We need 20,000 top covers a year for a sealed micro servo that works in spray; x is from the case centre and z from the seam, where the outline is 23 x 11.8 mm. The cover holds a 7 x 2 mm output bearing at x = -6, z = 9 to 11, normally loaded to 102 N, with a 0.7 mm O-ring above it on a 4 mm shaft. It supports a 1 mm pin at x = -0.45, ending at z = 11.6, and a 0.8 mm pin at x = 4.65, ending at z = 6.35; gears on them reach z = 7.55 and 4.45 and need 0.1 mm float.

An 8.94 mm output wheel turns at z = 4.55 to 7.45. Its 2.1 mm wide lug, up to z = 8.85, must stop at ±90° under 75 N. Rails at z = 3.8 take M2 screws on 28.3 x 7 mm. Four 1 mm case screws reach z = 3.6 at (±9.7, ±4.1), and a 0.5 mm cord seals the seam. The middle case has a rim 0.43 mm high, 1.03 mm in from the edge, which backs the cord and leaves the screws 3.17 mm of the cover to grip. Inside it a lip, 0.8 mm high from the seam, locates the cover with 0.03 mm of play a side. A 5.4 x 9.2 mm label goes on top.

PA6-GF30 is moulded to give the ears, tower and screw bosses in one piece. Moulding alone will not hold the gear centres and float, so the seats of bearing, O-ring and long pin carry 0.15 mm of stock per side, and the short pin's is left solid. All are cut in one set-up with the thrust faces and seam rebate.

The bearing seat is 7.01 mm, a push fit that lets the cover come off. The 9 mm boss round it leaves about 1 mm of wall at the thinnest place. The O-ring's 5.05 mm gland squeezes its cord by about a quarter. A post with ribs to three walls carries the short pin, and a boss carries the long one.

A half-round track above the output wheel ends in two faces that stop the lug. The ears are 2.5 mm thick with 2.1 mm holes. The mould parts under them. The seam rebate is 0.43 mm deep, and the label lies in a shallow recess on a level pad.

The model, in CadQuery:

```python
"""Top cover. Its origin is in the seam, but the heights among the constants are from the servo's underside, 17.7 lower.

Seats, thrust pads and rebates are cut in one set-up: the gears' centres and float, and the ring's squeeze, need 0.02."""

import math
import cadquery as cq

CASE_L, CASE_W, CASE_R = 23, 11.8, 1
UPPER_SEAM = 17.7
CASE_H = 28.6
WALL = 1
DRAFT = 0.6
EDGE_R = 0.3
LIP_H = 0.8
LEAD_IN = 0.2
CORNER_CUT = 2.85  # the rooms' corners are cut off to pass the screws
SCREW_X = 9.7
SCREW_Y = 4.1
SCREW_PILOT = 0.8
SCREW_PILOT_TOP = 22.1
SCREWS = [(sx * SCREW_X, sy * SCREW_Y) for sx in (-1, 1) for sy in (-1, 1)]
SEAL_LAND = 0.4
SEAL_DEPTH = 0.43
EAR_SPAN, EAR_Z, EAR_T, EAR_ROOT_R, EAR_EDGE_R = 33.6, 21.5, 2.5, 0.4, 0.2
EAR_HOLE, EAR_HOLE_X, EAR_HOLE_Y = 2.1, 14.15, 3.5
KEYHOLE_D, KEYHOLE_X, KEYHOLE_NECK, KEYHOLE_R = 2.3, 14.5, 2, 0.8
SHOULDER_X, SHOULDER_DROP = 3.6, 1.8
NOSE_X, NOSE_DROP = -8.6, 0.9
PAD_X, PAD_W, PAD_R, PAD_DRAFT = 10.1, 10.4, 0.4, 8
LABEL_X, LABEL_L, LABEL_W, LABEL_R, LABEL_T = 5.5, 5.4, 9.2, 0.5, 0.1
TOWER_D, LOBE_D, TOWER_TOP, WAIST_R, FOOT_R = 10.2, 5.8, 30.3, 0.5, 0.2
BOSS_D, BOSS_TOP = 2.4, 31
SCREW_BOSS_CUT, CEILING, GEAR_GAP = 3.3, 25.35, 0.12
CORING_FROM, CORING_TO, CORING_W, PIN_BOSS_D, BEARING_BOSS_D = -2.8, 8.4, 8.4, 3, 9
POST_D, RIB_T = 2.4, 1  # the ribbed post that holds the second gear's pin
BORING_STOCK = 0.15  # the moulding is left this much for its seats to be bored
DECK_TOP = 16.5
POCKET_R = 1.6
HOOD_TOP = 19.25
STAGES = [(0.3, 7, 27, 0.04), (0.3, 7, 27, 0.03), (0.3, 7, 27, 0.025), (0.3, 8, 29, 0.015)]
SHIFT = 0.6
TOPPING = 0.2
CENTRES = [m * (z1 + z2) / 2 for m, z1, z2, _ in STAGES]
OUT_X = -6
PIN_X = OUT_X + CENTRES[3]
MOTOR_X = PIN_X + CENTRES[0]
PIN_D, PIN_L, SECOND_PIN_D, SECOND_PIN_L, PIN_SEAT, PIN_END_PLAY = 1, 14, 0.8, 6, 1.2, 0.3
WHEEL_GAP = 0.3
WHEEL_W = (0.7, 0.9, 1.4)
CUP_WEB = 0.8
COLLAR = 0.2
FIRST_WHEEL_Z = DECK_TOP + COLLAR
SECOND_WHEEL_Z = FIRST_WHEEL_Z + WHEEL_W[0] + WHEEL_GAP
CUP_H = HOOD_TOP + COLLAR + CUP_WEB - SECOND_WHEEL_Z
THIRD_WHEEL_Z = SECOND_WHEEL_Z + CUP_H + WHEEL_GAP
OUTPUT_Z = THIRD_WHEEL_Z + WHEEL_W[2] + WHEEL_GAP
POST_Z = OUTPUT_Z
UPPER_BEARING = (4, 7, 2)
UPPER_SEAT_D = 7.01
SHAFT_END_PLAY = 0.1  # over the upper bearing, which takes a pull
UPPER_BEARING_Z = 26.7
LUG_W = 2.1
GLAND_D = 5.05
GLAND_H = 0.9
TOWER_HOLE = 4.2
COVER_SEATS = [  # bearing, O-ring and both gear pins: place, diameter, height of the floor
    (OUT_X, UPPER_SEAT_D, UPPER_BEARING_Z + UPPER_BEARING[2] + SHAFT_END_PLAY),
    (OUT_X, GLAND_D, UPPER_BEARING_Z + UPPER_BEARING[2] + GLAND_H),
    (PIN_X, PIN_D, DECK_TOP - PIN_SEAT + PIN_L + PIN_END_PLAY),
    (MOTOR_X, SECOND_PIN_D, HOOD_TOP - PIN_SEAT + SECOND_PIN_L + PIN_END_PLAY),
]
THRUST_PADS = [(PIN_X, CEILING), (MOTOR_X, POST_Z)]  # faced to height, they set the gears' float
ON_BASE, FORWARD = (True, True, False), (False, True, False)


def level(z, x=0):
    return cq.Workplane("XY", origin=(x, 0, z))


def cylinder(x, z, radius, height):
    return level(z, x).circle(radius).extrude(height)


def cone(x, z, bottom_radius, top_radius, height):
    return cq.Workplane(obj=cq.Solid.makeCone(bottom_radius, top_radius, height, cq.Vector(x, 0, z)))


def rounded(length, width, radius):
    return cq.Sketch().rect(length, width).vertices().fillet(radius)


def case_outline(inset=0.0, radius=CASE_R):
    return rounded(CASE_L - 2 * inset, CASE_W - 2 * inset, radius)


def seal_outline(inset):
    """Runs round the four screws."""
    return case_outline(inset, CASE_L / 2 - SCREW_X - inset)


def room_corners(inset, cut=CORNER_CUT):
    """An octagon that passes inside the four screws."""
    x, y = CASE_L / 2 - inset, CASE_W / 2 - inset
    cut -= (inset - WALL) * (2 - math.sqrt(2))
    return [(x, cut - y), (x, y - cut), (x - cut, y), (cut - x, y), (-x, y - cut), (-x, cut - y), (cut - x, -y), (x - cut, -y)]


def room_outline(inset, radius=POCKET_R, cut=CORNER_CUT):
    corners = room_corners(inset, cut)
    return cq.Sketch().polygon(corners + corners[:1]).vertices().fillet(radius)


def tip_d(module, teeth, shift):
    """Pinions are topped, so that their shifted teeth keep a land."""
    return module * (teeth + 2 + 2 * shift - (2 * TOPPING if shift > 0 else 0))


def wheel_of(stage):
    return STAGES[stage][0], STAGES[stage][2], -SHIFT, STAGES[stage][3]


def wheel_d(stage):
    return tip_d(*wheel_of(stage)[:3])


def edges_at(body, z):
    return body.edges().filter(lambda e: abs(e.Center().z - z) < 0.001 and e.BoundingBox().zlen < 0.002)


def top_cover_moulding():
    """Origin in the middle of the upper seam. The mould parts under the ears."""
    ear, top, tower, ceiling, post, seat = (z - UPPER_SEAM for z in (EAR_Z, CASE_H, TOWER_TOP, CEILING, POST_Z, UPPER_BEARING_Z + SHAFT_END_PLAY))
    end, gear_room = CASE_L / 2, wheel_d(3) / 2 + GEAR_GAP

    # Body, its top falling to both ends
    slopes = (
        cq.Workplane("XZ")
        .polyline([(SHOULDER_X, top), (end, top - SHOULDER_DROP), (end, top)]).close()
        .polyline([(NOSE_X, top), (-end, top), (-end, top - NOSE_DROP)]).close()
        .extrude(CASE_W, both=True)
    )
    cover = level(ear).placeSketch(case_outline()).extrude(top - ear, taper=DRAFT).cut(slopes)
    cover = (
        cover.edges()
        .filter(lambda e: e.BoundingBox().zmin > ear + 1)
        .filter(lambda e: abs(e.Center().y) > 1 or abs(e.Center().x) > end - 1)
        .fillet(EDGE_R)
    )

    # Mounting ears, blended into the end walls, their upper edges rounded
    roots = cover.union(level(ear).box(EAR_SPAN, CASE_W + 2, EAR_T, centered=ON_BASE))
    roots = (
        edges_at(roots, ear + EAR_T)
        .filter(lambda e: abs(e.Center().x) < end and abs(e.Center().y) < CASE_W / 2)
        .fillet(EAR_ROOT_R)
        .intersect(level(ear).box(CASE_L + 2 * EAR_ROOT_R, CASE_W - 2 * (EAR_EDGE_R + 0.05), 2 * EAR_T, centered=ON_BASE))
    )
    neck_l = EAR_SPAN / 2 - KEYHOLE_X + 1
    keyholes = (
        cq.Sketch()
        .push([(-KEYHOLE_X, 0), (KEYHOLE_X, 0)])
        .circle(KEYHOLE_D / 2)
        .push([(-KEYHOLE_X - neck_l / 2, 0), (KEYHOLE_X + neck_l / 2, 0)])
        .rect(neck_l, KEYHOLE_NECK)
        .clean()
    )
    ears = (
        level(ear).placeSketch(rounded(EAR_SPAN, CASE_W, CASE_R)).extrude(EAR_T, taper=DRAFT)
        .cut(level(ear).placeSketch(keyholes).extrude(EAR_T))
        .edges()
        .filter(lambda e: abs(e.Center().x) > EAR_SPAN / 2 - 0.1 and abs(abs(e.Center().y) - KEYHOLE_NECK / 2) < 0.01)
        .fillet(KEYHOLE_R)
    )
    ears = (
        edges_at(ears, ear + EAR_T).fillet(EAR_EDGE_R)
        .cut(level(ear).rarray(2 * EAR_HOLE_X, 2 * EAR_HOLE_Y, 2, 2).circle(EAR_HOLE / 2).extrude(EAR_T))
    )
    skirt = level(ear).placeSketch(case_outline()).extrude(ear, taper=DRAFT).mirror("XY", (0, 0, ear))
    cover = cover.union(ears).union(roots).union(skirt)

    # Level pad for the label
    spread = SHOULDER_DROP * math.tan(math.radians(PAD_DRAFT))
    pad = (
        level(top - SHOULDER_DROP, PAD_X / 2)
        .placeSketch(rounded(PAD_X + 2 * spread, PAD_W + 2 * spread, PAD_R + spread))
        .extrude(SHOULDER_DROP, taper=PAD_DRAFT)
    )
    cover = cover.union(edges_at(pad, top).fillet(EDGE_R - 0.1))
    cover = cover.cut(level(top - LABEL_T, LABEL_X).placeSketch(rounded(LABEL_L + 0.2, LABEL_W + 0.2, LABEL_R)).extrude(LABEL_T))

    # Bearing tower, lobe and pin boss, blended into the top
    crown_outline = cq.Sketch().push([(OUT_X, 0)]).circle(TOWER_D / 2).push([(PIN_X, 0)]).circle(LOBE_D / 2).clean()
    crown = (
        level(top - NOSE_DROP).placeSketch(crown_outline).extrude(tower - top + NOSE_DROP)
        .edges("|Z").filter(lambda e: abs(e.Center().y) > 1).fillet(WAIST_R)
    )
    crown = edges_at(crown, tower).fillet(EDGE_R).union(cylinder(PIN_X, tower, BOSS_D / 2, BOSS_TOP - TOWER_TOP))
    crown = edges_at(crown, BOSS_TOP - UPPER_SEAM).fillet(EDGE_R)
    cover = cover.union(crown)
    tower_walls = cover.faces().filter(lambda f: abs(f.normalAt().z) < 0.001 and f.BoundingBox().zmax > top + 1)
    cover = tower_walls.edges().filter(lambda e: e.BoundingBox().zmax < top + 0.01).fillet(FOOT_R)

    # Gear room, relieved for the output gear; the corners left standing are the screws' bosses
    cover = (
        cover.cut(level(0).placeSketch(room_outline(WALL + 0.05, cut=SCREW_BOSS_CUT)).extrude(ceiling, taper=DRAFT))
        .cut(cone(OUT_X, 0, gear_room + 0.07, gear_room, ceiling))
        .cut(level(0).pushPoints(SCREWS).circle(SCREW_PILOT / 2).extrude(SCREW_PILOT_TOP - UPPER_SEAM))
    )

    # Coring round the bosses of pin and bearing
    coring_outline = (
        cq.Sketch()
        .push([((CORING_FROM + CORING_TO) / 2, 0)])
        .rect(CORING_TO - CORING_FROM, CORING_W)
        .push([(PIN_X, 0)])
        .circle(PIN_BOSS_D / 2, mode="s")
        .push([(OUT_X, 0)])
        .circle(BEARING_BOSS_D / 2, mode="s")
        .clean()
    )
    coring = (
        level(ceiling).placeSketch(coring_outline).extrude(top - ceiling - WALL - LABEL_T)
        .edges("|Z").filter(lambda e: abs(e.Center().y) > 1).fillet(0.45)
    )
    cover = cover.cut(coring)
    cover = (
        edges_at(cover, top - WALL - LABEL_T)
        .filter(lambda e: CORING_FROM - 0.1 < e.Center().x < CORING_TO + 0.1)
        .fillet(EDGE_R)
    )

    # Post of the second gear's pin, ribbed to three walls, and stock on both thrust pads
    post_h, end_rib_l = top - WALL - post, end - WALL / 2 - MOTOR_X
    ribbed_post = (
        level(top - WALL, MOTOR_X).rect(RIB_T, CASE_W - WALL).extrude(post_h, taper=DRAFT)
        .union(level(top - WALL, MOTOR_X + end_rib_l / 2).rect(end_rib_l, RIB_T).extrude(post_h, taper=DRAFT))
        .mirror("XY", (0, 0, top - WALL))
        .union(cone(MOTOR_X, post, POST_D / 2 - post_h * math.tan(math.radians(DRAFT)), POST_D / 2, post_h))
        .cut(level(top - SHOULDER_DROP - WALL, CORING_TO + WALL).box(end, 2 * WALL, top, centered=FORWARD))
    )
    cover = cover.union(ribbed_post)
    for x, z in THRUST_PADS:
        cover = cover.union(cylinder(x, z - UPPER_SEAM - BORING_STOCK, POST_D / 2 - LEAD_IN, BORING_STOCK))

    # Track of the stop lug, with the bearing's lead-in: its two ends are the stops
    bore, mouth = UPPER_SEAT_D / 2 - BORING_STOCK, BORING_STOCK + LEAD_IN
    track = (
        cylinder(OUT_X, ceiling, gear_room, seat - ceiling)
        .union(cone(OUT_X, seat, bore + mouth, bore, mouth))
        .cut(level(ceiling - 1, OUT_X + LUG_W / 2).box(CASE_W, CASE_W, top, centered=FORWARD))
    )
    cover = cover.cut(track)

    # Cored for bearing, O-ring and gear pin, each with a lead-in, and for the shaft
    gland = seat + UPPER_BEARING[2] - BORING_STOCK
    for x, radius, start, stop in ((OUT_X, bore, ceiling, gland), (OUT_X, GLAND_D / 2 - BORING_STOCK, gland, gland + GLAND_H),
                                   (PIN_X, PIN_D / 2 - BORING_STOCK, ceiling - BORING_STOCK, DECK_TOP - PIN_SEAT + PIN_L - UPPER_SEAM)):
        cover = cover.cut(cylinder(x, start, radius, stop - start))
        cover = cover.cut(cone(x, start, radius + mouth, radius, mouth + BORING_STOCK))
    return cover.cut(cylinder(OUT_X, ceiling, TOWER_HOLE / 2, tower - ceiling))


cover = (
    top_cover_moulding()
    .cut(level(0).placeSketch(seal_outline(SEAL_LAND)).extrude(SEAL_DEPTH))
    .cut(level(0).placeSketch(room_outline(WALL, cut=SCREW_BOSS_CUT)).extrude(LIP_H + LEAD_IN))
)
for x, z in THRUST_PADS:
    cover = cover.cut(cylinder(x, z - UPPER_SEAM - BORING_STOCK, POST_D / 2, BORING_STOCK))
for x, diameter, top in COVER_SEATS:
    cover = cover.cut(cylinder(x, 0, diameter / 2, top - UPPER_SEAM))

result = cover
```
